Between a small servo and the camera head that it tilts, this spring must hold the aim in normal use, give way when the robot lands hard off a ledge, and then bring the head back to where the servo stands. Servo shaft and camera arm each carry a 2 mm pin at radius 7.1 mm from the tilt axis, in line with each other at rest, and the spring lies between a hub of 11.8 mm and a pocket wall of 16.5 mm diameter, in a depth of 5.2 mm. The head's weight needs 0.06 N m, yielding should begin near 0.15 N m, and the hardest landing should be taken up within 20° at about 0.35 N m; the robot is built 200 times a year.

A single C of flat strip clasps both pins between its ends. Whichever way the head is knocked, the pins part and push the ends open, so one spring works in both directions and has no dead play.

The strip is 5 × 0.8 mm, and sits at a mean radius of 7.1 mm. Its stiffness is EI / (3πR³), or about 12 N/mm. It is wound further than it sits, by about 1.8 mm at the ends, which clasps the pins with 21 N: 21 × 7.1 mm = 0.15 N m. At 19° the pins are 2.35 mm further apart, and the force rises to 50 N, or 0.35 N m.

The stress opposite the gap is then 2 × 50 × 7.1 / 0.533 mm³, about 1,300 MPa. That asks for 301 strip rolled to a tensile strength of about 1,700 MPa, since common full-hard strip yields from 965 MPa and would stay bent, and it is tolerable only because such landings are rare. Tumbling takes the sharp edges off.

The model, in CadQuery:

```python
"""Saver spring, drawn about as it sits, with each end 0.15 into the pins. Its gap lies toward -x.

It is made with a gap of only 0.2, at a mean radius of 6.86, and is sprung open over the pins.
"""

from math import asin, degrees
import cadquery as cq

SAVER_R = 7.1
SAVER_T = 0.8
SAVER_W = 5
SAVER_GRIP = 0.3
SAVER_PIN_D = 2

SAVER_ARC = 2 * (180 - degrees(asin((SAVER_PIN_D - SAVER_GRIP) / 2 / SAVER_R)))

spring = (
    cq.Workplane("XZ")
    .moveTo(SAVER_R, 0)
    .rect(SAVER_T, SAVER_W)
    .revolve(SAVER_ARC, (0, 0, 0), (0, 1, 0))
    .rotate((0, 0, 0), (0, 0, 1), -SAVER_ARC / 2)
)

result = spring
```
